Please draw the cover that closes a slim servo from below. Datum: centre of its underside, z up, x along the servo; sizes in mm. It meets the middle case at z 7.65, where the outline is 23.17 x 9.17, and it has to drop through a 23.5 x 9.5 opening.

Four 1 mm screws at x ±10.55, y ±3.55 come from below; their heads, 1.8 across and 0.65 high, must not stand proud. A motor with flats, 8 x 10, is centred at x -5.83 with its lower end at z 1.15. A circuit board, 10.5 x 7.1, centred at x 5.3, has its underside at z 7.65 and needs support at its long edges, outside y ±3.05. Three 1 mm lead cores side by side leave at the +x end, pressed down by a tongue that ends at z 3.6. Damp air, no rain. 60,000 a year.

The screw heads set the floor. It is 0.6 mm thick, but the heads need corner notches 0.65 mm deep, so it steps up to z 1.1 over each and keeps 0.45 mm of material there.

The motor's seat is cut into the 0.85 mm side walls and stops at the same height. The ledges that remain carry the motor's end with 0.05 mm of play, and the walls beside its flats are 0.48 mm.

Four ribs, 0.8 mm thick, stand at x 1 and 8 and rise to the seam under the board's edges, leaving its middle free for components and joints. The cable slot is 3.3 mm wide at its floor and 3.7 mm at the seam. Its floor at z 2.75 leaves 0.85 mm under the tongue, which grips the cores.

PA6, injection moulded and parted at the rim, with 0.5 degree draft; the mould's core shuts off in the cable slot.

CAD program (CadQuery, mm):

```python
"""Bottom cover."""

import math
import cadquery as cq

LENGTH, WIDTH, CORNER_R, EDGE_R = 23.17, 9.17, 0.6, 0.2
LOWER_SEAM = 7.65
DRAFT = 0.5
SLOT_W = 3.7
SLOT_FLOOR_W = 3.3
SLOT_FLOOR = 2.75
WALL = 0.85
FLOOR = 0.6
SLIP_FIT = 0.1
SCREW_X = 10.55
SCREW_Y = 3.55
HEAD_H = 0.65
NOTCH_W = 2.1
SCREW_HOLE_D = 1.1
POST_R = 1.05
NOTCH_WALL = 0.45  # the floor steps up over each notch
OUTPUT_X = 6.9
STAGES = [
    # module, pinion's teeth, wheel's teeth, pinion's shift in modules, backlash, face width
    (0.2, 9, 21, 0.3, 0.03, 0.6),
    (0.2, 9, 33, 0.3, 0.03, 0.8),
    (0.2, 10, 32, 0.25, 0.03, 1.4),
    (0.3, 8, 23, 0.3, 0.025, 2.3),
    (0.35, 8, 21, 0.2, 0.02, 4.15),
]
CENTRES = [module * (pinion + wheel) / 2 for module, pinion, wheel, *_ in STAGES]
MOTOR_D = 10
MOTOR_FLATS = 8
STEP_Z = HEAD_H + NOTCH_WALL
PIN_C_X = OUTPUT_X - CENTRES[4]
PIN_B_X = PIN_C_X - CENTRES[3]
MOTOR_X = PIN_B_X - CENTRES[0]
RIB_XS = (1.0, 8.0)
RIB_T = 0.8
RIB_Y = 3.05
SCREWS = [(sx * SCREW_X, sy * SCREW_Y) for sx in (1, -1) for sy in (-1, 1)]
SIDES = (-1, 1)


def lean(height, angle=DRAFT):
    """How far a drafted wall moves over that height."""
    return height * math.tan(math.radians(angle))


def level(z):
    return cq.Workplane("XY", origin=(0, 0, z))


def room(length, width, wall, mouth, floor):
    """The inside of a case part of that outer size, drafted from its mouth, with a screw post in each corner."""
    depth = mouth - floor
    posts = level(floor).pushPoints(SCREWS).circle(POST_R + lean(depth)).extrude(depth, taper=DRAFT)
    return (
        level(mouth)
        .rect(length - 2 * wall, width - 2 * wall)
        .extrude(-depth, taper=DRAFT)
        .cut(posts)
    )


outline = cq.Sketch().rect(LENGTH, WIDTH).vertices().fillet(CORNER_R)
cover = (
    level(LOWER_SEAM)
    .placeSketch(outline)
    .extrude(-LOWER_SEAM, taper=DRAFT)
    .faces("<Z")
    .edges()
    .fillet(EDGE_R)
)

# Room, its floor stepped up over the screws' notches
steps = level(0).pushPoints(SCREWS).circle(NOTCH_W / 2 + NOTCH_WALL).extrude(STEP_Z)
cover = cover.cut(room(LENGTH, WIDTH, WALL, LOWER_SEAM, FLOOR).cut(steps))

# Seat for the motor's lower end
seat_h = LOWER_SEAM - STEP_Z
play = SLIP_FIT + 2 * lean(seat_h)
flats = (
    level(LOWER_SEAM)
    .center(MOTOR_X, 0)
    .rect(2 * MOTOR_D, MOTOR_FLATS + play)
    .extrude(-seat_h, taper=DRAFT)
)
seat = (
    level(LOWER_SEAM)
    .center(MOTOR_X, 0)
    .circle((MOTOR_D + play) / 2)
    .extrude(-seat_h, taper=DRAFT)
    .intersect(flats)
)
cover = cover.cut(seat)

# Ribs that carry the board's edges
rib_l = (WIDTH - WALL) / 2 - RIB_Y
ribs = (
    level(FLOOR)
    .pushPoints([(x, side * (RIB_Y + rib_l / 2)) for x in RIB_XS for side in SIDES])
    .rect(RIB_T, rib_l)
    .extrude(LOWER_SEAM - FLOOR, taper=DRAFT)
)
cover = cover.union(ribs)

# Cable slot
cable_slot = (
    cq.Workplane("YZ")
    .polyline(
        [
            (-SLOT_FLOOR_W / 2, SLOT_FLOOR),
            (SLOT_FLOOR_W / 2, SLOT_FLOOR),
            (SLOT_W / 2, LOWER_SEAM),
            (-SLOT_W / 2, LOWER_SEAM),
        ]
    )
    .close()
    .extrude(LENGTH)
)
cover = cover.cut(cable_slot)

# Corner notches for the screw heads, and the screws' passages
for x, y in SCREWS:
    notch = (
        level(0)
        .center(x + math.copysign(1, x), y + math.copysign(1, y))
        .slot2D(2 * math.sqrt(2) + NOTCH_W, NOTCH_W, math.copysign(45, x * y))
        .extrude(HEAD_H)
    )
    cover = cover.cut(notch)
cover = cover.cut(level(0).pushPoints(SCREWS).circle(SCREW_HOLE_D / 2).extrude(LOWER_SEAM))

result = cover
```
